The free wheel at the end of a small robot's track is split in two, and we need its outer half, 6,000 a year. Put z = 0 midway between the track's two rows of guide horns, positive outward; that is also where the halves join.

The horns' outer faces are at z ±7.9, and they stand 4.5 mm in from the links' undersides. Those undersides must run 24.8 mm from the axis. The track's edge is at z 17.5.

The wheel turns on a fixed, greased 6 mm sleeve that ends at z 4.3. Against it sits a washer, 8 mm wide and 0.5 mm thick, under a screw head 7 mm wide and 4 mm high. Leave 0.5 mm of end float in all, half of it here. The inner half has a socket 8.9 mm wide at its mouth and 5.3 mm deep, and holds a second bearing.

The wheel carries up to 19 N at about 215 rpm, on dusty floors.

With a greased sleeve and 19 N, plain ABS can be its own bearing. The bore is 6.2 mm, and its land is 8 mm long, from z -4 to 4, right under the load. If it carried everything, the pressure would be 19 / (6 × 8) = 0.4 MPa.

The rim runs from z 8.5 to 17, which leaves the horns 0.6 mm. A 0.8 mm chamfer on its inner edge leads them in. The web is dished 4 mm below the rim's face, is about 2 mm thick, and meets rim and hub in 1 mm rounds.

A well 9.4 mm wide at its mouth takes the washer and screw head. Its floor at z 4.05 gives the 0.25 mm of float. On the other side an 8.8 mm spigot, 5 mm long, centres this half in the inner one and is cemented there.

The mould's gate lies in a groove 0.6 mm deep in the rim, so its stub stays clear of the links. Six small bolt heads are moulded on for looks.

The model, in CadQuery:

```python
"""Outer idler."""

import math
import cadquery as cq

M4_WASHER_T, M4_NUT_H = 0.8, 3.2
DRAFT = 1
PITCH = 8.3
TRACK_W = 45
TRACK_X = 66                                  # middle of a track
TRACK_EDGE = TRACK_X + TRACK_W / 2
BARREL_R = 1.7
HORN_XS = (10.9, 24.1)
TEETH = 20
PITCH_R = PITCH / 2 / math.sin(math.pi / TEETH)
WHEEL_WALL = 2
IDLER_R = round(PITCH_R - BARREL_R, 1)        # where the links' undersides run
IDLER_FACE_R, DISC_W, DISC_GAP, RIM_LEAD = 20.2, 8.5, 17, 0.8
GATE_GROOVE_W, GATE_GROOVE = 2.6, 0.6         # keeps the stub of the mould's gate under the tread
IDLER_X = TRACK_EDGE - sum(HORN_XS) / 2         # middle of the gap
DISH, PAD_R, BOLT_R, IDLER_BORE = 4, 7.8, 6.4, 9.4
TUBE_D, SPIGOT_D, SPIGOT_L = 12, 8.8, 5
SLEEVE_D = 6
SLEEVE_L = 32
RUNNING_BORE, END_FLOAT = SLEEVE_D + 0.2, 0.5
OUTER_LAND = 8
CHASSIS_W = 77
TAB_OUT = CHASSIS_W / 2
DISC_Z0, DISC_Z1 = DISC_GAP / 2, DISC_GAP / 2 + DISC_W
PAD_Z = DISC_Z1 - DISH
WEB_BACK_Z = PAD_Z - 0.5 - WHEEL_WALL
SLEEVE_X = TAB_OUT + 2 * M4_WASHER_T + M4_NUT_H
SLEEVE_END_X = SLEEVE_X + SLEEVE_L
HEAD_SEAT_Z = SLEEVE_END_X - IDLER_X - END_FLOAT / 2


def idler_disc():
    """Rim, dished web and bolt pad of an idler half; z = 0 in the middle of the gap."""
    web_z = DISC_Z1 - 1.4
    points = [(TUBE_D / 2, WEB_BACK_Z), (PAD_R, WEB_BACK_Z), (IDLER_R - 2.6, web_z - 1.5), (IDLER_R - 2.2, DISC_Z0), (IDLER_R - RIM_LEAD, DISC_Z0),
              (IDLER_R, DISC_Z0 + RIM_LEAD), (IDLER_R - 0.1, DISC_Z1), (IDLER_FACE_R + 0.8, DISC_Z1), (IDLER_FACE_R, web_z), (PAD_R, PAD_Z - 0.5), (PAD_R, PAD_Z), (TUBE_D / 2, PAD_Z)]
    section = (
        cq.Sketch()
        .polygon(points + points[:1])
        .vertices(">Y")
        .fillet(1.2)
        .reset()
        .vertices(cq.selectors.NearestToPointSelector((IDLER_R - 2.6, web_z - 1.5, 0)))
        .fillet(WHEEL_WALL / 2)
        .reset()
    )
    disc = cq.Workplane("XZ").placeSketch(section).revolve(360, (0, 0, 0), (0, 1, 0))
    spread = 2 * DISC_W * math.tan(math.radians(DRAFT))
    groove = (
        cq.Workplane("XY", origin=(IDLER_R, 0, DISC_Z0))
        .rect(2 * GATE_GROOVE, GATE_GROOVE_W)
        .workplane(offset=DISC_W)
        .rect(2 * GATE_GROOVE + spread, GATE_GROOVE_W + spread)
        .loft(ruled=True)
    )
    pips = cq.Workplane("XY", origin=(0, 0, PAD_Z)).polarArray(BOLT_R, 0, 360, 6).circle(0.8).extrude(1)
    return disc.cut(groove).union(pips)


def web_root(idler):
    """The inside corner where an idler's web meets its hub."""
    return idler.edges("%CIRCLE").filter(lambda e: abs(e.Center().z - WEB_BACK_Z) < 0.01).sort(lambda e: e.radius())[0]


# hub, with the outer bearing and the well for the axle's head
hub = (
    cq.Workplane("XZ")
    .polyline([(RUNNING_BORE / 2 + 0.3, -SPIGOT_L), (SPIGOT_D / 2 - 0.35, -SPIGOT_L), (SPIGOT_D / 2 - 0.08, -SPIGOT_L + 0.5), (SPIGOT_D / 2, 0), (TUBE_D / 2, 0), (TUBE_D / 2 + 0.3, PAD_Z),
               (IDLER_BORE / 2, PAD_Z), (IDLER_BORE / 2 - 0.2, HEAD_SEAT_Z), (RUNNING_BORE / 2, HEAD_SEAT_Z), (RUNNING_BORE / 2, HEAD_SEAT_Z - OUTER_LAND)])
    .close()
    .revolve(360, (0, 0, 0), (0, 1, 0))
)
idler = idler_disc().union(hub)

result = web_root(idler).fillet(WHEEL_WALL / 2)
```
